Six push buttons on a robot's base each release one joint's brake, and a released joint can drop. They must work for a finger but not for a palm, a boot or a dropped tool. We need a guard for them, 1,500 a year.

The buttons stand on a flat, machined cover top. Take the middle of their pattern as zero. They form two rows, 15 mm to the front and 15 mm to the rear, with three in each row at −35, 0 and 35 mm. Each has a rim 18 mm across and stands 2.6 mm high in all. Two M4 threads, 10 mm deep, lie on the line between the rows at −17.5 and 17.5 mm.

The cover ends 43 mm to the rear and 65 mm to one side. An air fitting stands 83 mm to the other. Dust and coolant splash are normal.

The guard is a flat plate with a hole over each button, under a sprung lid. At 8 mm thick the plate leaves the buttons 5.4 mm below its top, so a palm or a sole rests on it and a fingertip still reaches in. Through open holes a dropped screwdriver, or any tool slimmer than 20 mm, would reach in too and press a button. The lid keeps it out.

The lid is a piece of its own, asked of its designer at this size: 2 mm stainless steel sheet, 62 mm from front to rear and 94 mm long. It lies on the plate, flush with the front edge, and reaches at least 2 mm past every hole. Two 9 mm holes in it clear the plate's screw heads, which are 7 mm across and 4 mm high. A spring hinge on the plate's front edge holds it shut, and a tab at the rear, 30 mm wide and turned up 10 mm, lifts it. The plate isn't to be used without its lid.

The holes are 20 mm, which clears each rim by 1 mm all round. Neighbouring holes keep at least 10 mm of metal between them.

The outline is 66 × 106 mm with 8 mm corners. It covers the pattern with 8 mm of metal beyond the outer holes and stays inside the cover's edges. Two 4.5 mm holes between the rows take M4 screws; they are drilled in a jig after the laser has cut the rest. Two M3 threads for the lid's hinge, 8 mm deep, are then tapped into the front edge, where they pass between the button holes.

Aluminium 6061-T6 is stiff enough at this thickness, because the plate lies flat on the cover. It is painted against the coolant.

The part in build123d (millimetres):

```python
"""Button guard. The middle of the buttons' pattern is at x = -330, y = 45, with the front toward +x; z = 0 is the cover's top."""

import math
from collections import namedtuple
from build123d import *

Flat = namedtuple("Flat", "way at size stock corner", defaults=(0,))  # a milled face or pocket: its middle, its two sides, the metal above it
Bore = namedtuple("Bore", "way at d depth cored fit sealed", defaults=(0, True, False))  # a round seat from its mouth; cored: its diameter as cast; sealed: an O-ring is pushed in
Holes = namedtuple("Holes", "way spots d depth kind head", defaults=("drill", None))  # kind: drill, ream, jig ream, tap, fine; head: (d, height) of the counterbore
Slot = namedtuple("Slot", "way at depth angle")  # for a dowel that only clocks, from its mouth; angle: of the line to the pilot or dowel that locates
Groove = namedtuple("Groove", "way level path")  # milled for a 2 mm O-ring; path: its middle line, a diameter or an outline


def ring(radius, angles, centre=(0, 0)):
    return [(centre[0] + radius * math.cos(math.radians(a)), centre[1] + radius * math.sin(math.radians(a))) for a in angles]


def four(u, v, centre=(0, 0)):
    return [(centre[0] + a * u, centre[1] + b * v) for a, b in ((-1, -1), (1, -1), (1, 1), (-1, 1))]


def rect(u0, u1, v0, v1, radius=0):
    return [(u0, v0, radius), (u1, v0, radius), (u1, v1, radius), (u0, v1, radius)]


def inset(points, by):
    """An anticlockwise outline, moved inward."""
    out = []
    for before, (u, v, *radius), after in zip(points[-1:] + points[:-1], points, points[1:] + points[:1]):
        a, b = (Vector(u, v) - Vector(*before[:2])).normalized(), (Vector(*after[:2]) - Vector(u, v)).normalized()
        shift = (a + b) * (by / (1 + a.dot(b)))
        out.append((u - shift.Y, v + shift.X, sum(radius) and max(sum(radius) - by * math.copysign(1, a.cross(b).Z), 2)))
    return out


def on(axis, level, spots):
    """Spots (y, z), (x, z) or (x, y) on the plane across that axis."""
    return [{"X": (level, u, v), "Y": (u, level, v), "Z": (u, v, level)}[axis] for u, v in spots]


LEAD_IN = 0.5
SEAL_LEAD, SEAL_ANGLE = 3.5, math.radians(20)  # the taper that leads an O-ring into a bore
SLIP = 0.04
DOWEL_SLOT = 8 + SLIP, 10  # width and length
ZERO_MARK = 3, 1  # a drilled dimple; two stand side by side when their axis is at 0
DRILL_POINT, MARK_POINT = 140, 118
GROOVE = (2.5, 1.6)
PITCH = {3: 0.5, 4: 0.7, 5: 0.8, 6: 1, 8: 1.25, 10: 1.5, 12: 1.75, 16: 2}
FINE_PITCH = {12: 1.5, 16: 1, 20: 1, 25: 1.5, 80: 2}
BUTTONS = [(x, y) for x in (-315, -345) for y in (10, 45, 80)]
GUARD_SCREWS = [(-330, 27.5), (-330, 62.5)]
HINGE_SCREWS = [(27.5, 4), (62.5, 4)]  # in the front edge, for the spring hinge of the lid
Plate = namedtuple("Plate", "thickness outline holes windows drilled", defaults=((), ()))  # outline: corners, or a diameter; holes: (d, spots)
BUTTON_GUARD = Plate(8, rect(-363, -297, -8, 98, 8), [(20, BUTTONS)], drilled=[Holes("+Z", on("Z", 8, GUARD_SCREWS), 4.5, 9), Holes("+X", on("X", -297, HINGE_SCREWS), 3, 8, "tap")])  # a fingertip reaches a button, a palm or a sole doesn't; the lid keeps dropped tools out
WAYS = {"+X": Vector(1, 0, 0), "-X": Vector(-1, 0, 0), "+Y": Vector(0, 1, 0), "-Y": Vector(0, -1, 0), "+Z": Vector(0, 0, 1), "-Z": Vector(0, 0, -1)}


def facing(way, at=(0, 0, 0)):
    return Plane(at, x_dir=(0, 1, 0) if way[1] == "X" else (1, 0, 0), z_dir=WAYS[way])


def corners(points):
    """Each corner (u, v, radius) of a closed outline as (start, middle, end, radius); the radius is negative at a right turn."""
    out = []
    for before, (u, v, *radius), after in zip(points[-1:] + points[:-1], points, points[1:] + points[:1]):
        here = Vector(u, v)
        a, b = (Vector(*before[:2]) - here).normalized(), (Vector(*after[:2]) - here).normalized()
        r, half = sum(radius), math.radians(a.get_angle(b)) / 2
        spots = [here + a * (r / math.tan(half)), here + (a + b).normalized() * (r / math.sin(half) - r), here + b * (r / math.tan(half))] if r else [here] * 3
        out.append((*[(p.X, p.Y) for p in spots], math.copysign(r, b.cross(a).Z)))
    return out


def outline(points, axis="Z", level=0):
    """The face within a rounded outline, across an axis."""
    turns, edges = corners(points), []
    for (start, middle, end, radius), following in zip(turns, turns[1:] + turns[:1]):
        if radius:
            edges.append(Edge.make_three_point_arc(*on(axis, level, [start, middle, end])))
        edges.append(Edge.make_line(*on(axis, level, [end, following[0]])))
    return Face(Wire(edges))


def turned(profile, way="+Z", at=(0, 0, 0), mode=Mode.ADD):
    """Revolves a profile of (radius, height, corner radius)."""
    revolve(facing(way, at) * outline(profile, "Y"), Axis(at, WAYS[way]), mode=mode)


def post(d, start, end, way="+Z", at=(0, 0, 0), draft=0, mode=Mode.ADD):
    """A cylinder or a drafted boss, d across at its end."""
    turned([(0, start), (d / 2 + abs(end - start) * math.tan(math.radians(draft)), start), (d / 2, end), (0, end)], way, at, mode)


def prism(points, axis, start, end, mode=Mode.ADD):
    extrude(outline(points, axis, start), end - start, dir=WAYS["+" + axis], mode=mode)


def hole_profile(holes):
    """A thread is plain to its depth, with the tap drill's hole beyond; a reamed hole likewise."""
    r, pitch = holes.d / 2, {"tap": PITCH, "fine": FINE_PITCH}.get(holes.kind, {}).get(holes.d, 0)
    core, run_out = (r - pitch / 2, 2.5 * pitch) if pitch else (r - 0.1, 1) if holes.kind == "ream" else (r, 0)
    core = round(2 * core + 0.01, 1) / 2
    top = [(0, holes.head[1]), (holes.head[0] / 2, holes.head[1]), (holes.head[0] / 2, 0)] if holes.head else [(0, 0)]
    below = [(core, -holes.depth), (core, -holes.depth - run_out)] if run_out else []
    tip = MARK_POINT if holes.d == ZERO_MARK[0] else DRILL_POINT
    return [*top, (r, 0), (r, -holes.depth), *below, (0, -holes.depth - run_out - core / math.tan(math.radians(tip / 2)))]


def middle_line(groove, by=0):
    """The face within a groove's middle line, moved inward."""
    axis = groove.way[1]
    if isinstance(groove.path, list):
        return outline(inset(groove.path, by), axis, groove.level)
    return Face(Wire.make_circle(groove.path / 2 - by, facing(groove.way, *on(axis, groove.level, [(0, 0)]))))


def slot_plane(slot):
    """A slot's mouth, with x along it."""
    return Plane(slot.at, x_dir=on(slot.way[1], 0, ring(1, [slot.angle]))[0], z_dir=WAYS[slot.way])


def slot_room(slot):
    width, length = DOWEL_SLOT
    with BuildPart(mode=Mode.PRIVATE) as room:
        with BuildSketch(slot_plane(slot).offset(-LEAD_IN)) as section:
            SlotOverall(length, width)
        extrude(section.sketch, LEAD_IN - slot.depth)
        extrude(section.sketch, LEAD_IN, taper=-45)
    return room.part


def machine(cuts):
    """Mills, bores, drills and taps the part that is being built."""
    tools = {Bore: [], Holes: []}
    for cut in cuts:
        if isinstance(cut, Flat):
            floor = outline([(*spot, cut.corner) for spot in four(cut.size[0] / 2, cut.size[1] / 2)])
            add(facing(cut.way, cut.at) * Solid.extrude(floor, (0, 0, cut.stock)), mode=Mode.SUBTRACT, clean=False)
        elif isinstance(cut, Groove):
            outer, inner = (Solid.extrude(middle_line(cut, side * GROOVE[0] / 2), WAYS[cut.way] * -GROOVE[1]) for side in (-1, 1))
            add(outer - inner, mode=Mode.SUBTRACT, clean=False)
        elif isinstance(cut, Slot):
            add(slot_room(cut), mode=Mode.SUBTRACT, clean=False)
        elif isinstance(cut, Bore):
            r = cut.d / 2
            mouth = [(r + SEAL_LEAD * math.tan(SEAL_ANGLE), 0), (r, -SEAL_LEAD)] if cut.sealed else [(r + LEAD_IN, 0), (r, -LEAD_IN)] if cut.fit else [(r, 0)]
            tools[Bore].append(facing(cut.way, cut.at) * Solid.revolve(outline([(0, 0), *mouth, (r, -cut.depth), (0, -cut.depth)], "Y"), 360, Axis.Z))
        else:
            tools[Holes] += [facing(cut.way, spot) * Solid.revolve(outline(hole_profile(cut), "Y"), 360, Axis.Z) for spot in cut.spots]
    for some in filter(None, tools.values()):
        add(some, mode=Mode.SUBTRACT, clean=False)


def pierce(d, spots, start, end):
    add([Pos(*spot, min(start, end)) * Solid.make_cylinder(d / 2, abs(end - start)) for spot in spots], mode=Mode.SUBTRACT)


plate = BUTTON_GUARD

with BuildPart() as part:
    if isinstance(plate.outline, list):
        prism(plate.outline, "Z", 0, plate.thickness)
    else:
        post(plate.outline, 0, plate.thickness)
    for d, spots in plate.holes:
        pierce(d, spots, 0, plate.thickness)
    for window in plate.windows:
        prism(window, "Z", 0, plate.thickness, Mode.SUBTRACT)
    machine(plate.drilled)

result = part.part
```
